At the tip of each front leg of a warehouse truck, the end of a sheet-steel cover is open above the wheel. From the opening's lower outer corner, the cover's side wall runs up 74 mm, bends with an inside radius of 8 mm, and its top runs 104 mm inward to the plane of a leg plate. That leg plate ends 8 mm short of the cover's tip. The wheel's tyre comes within 28 mm of the tip at the opening's lower edge. Close the opening against pallets and rubbish, and withstand a knock of 1 kN on the closure's lower edge. There are two legs to a truck and 150 trucks a year.

This is a flat lid, laser-cut from 6 mm S235 and welded into the cover flush with its tip. It fills the opening, 104 × 74, and leaves 22 to the tyre.

The leg plate ends 2 behind it, so I count only on the weld to the cover. Laid from the front, it goes about 3 deep into the lid's square edges. For a knock at the lower edge the top weld alone, 88 long between the corners, is too weak: 1,000 × 74 / (88 × 3² / 6) = 560 MPa, over the 235 MPa yield. So the side weld, 66 long, is needed too; the two stand at a right angle, and each then works along its length. With the knock at the free lower corner, the side weld bears 1,000 / (3 × 66) + 1,000 × 33 / (3 × 66² / 6) = 20 MPa and the top weld 1,000 × 104 / (3 × 88² / 6) = 27 MPa. The lid itself is twisted, with a shear of 3 × 1,000 / 6² = 83 MPa, under the 136 MPa at which S235 yields in shear.

One upper corner must clear the cover's bend, so it has a radius of 8. I round the other one too, which makes the piece symmetrical and lets it fit either leg. The cut edges are tumbled, because hands and pallets meet them.

The model, in OpenSCAD:

```openscad
// Leg nose. The origin is the middle of its lower edge, on its rear face, 52 from the opening's lower outer corner; y is up, and z runs toward the tip.

$fn = 96;

HALF = 600;
LEG_TOP = 280;
LEG_T = 6;
LEG_NOSE_Z = 200;
RAIL_Y = 470;
LEG_PLATE_T = 20;
BAY_FLOOR_Z = LEG_TOP - LEG_T;

LEG_BOX = HALF - LEG_T - RAIL_Y - LEG_PLATE_T;
LEG_NOSE_H = BAY_FLOOR_Z - LEG_NOSE_Z;
CORNER_R = 8;

module outline() {
    hull() {
        translate([-LEG_BOX / 2, 0])
            square([LEG_BOX, LEG_NOSE_H - CORNER_R]);
        for (side = [-1, 1])
            translate([side * (LEG_BOX / 2 - CORNER_R), LEG_NOSE_H - CORNER_R])
                circle(CORNER_R);
    }
}

linear_extrude(LEG_T)
    outline();
```
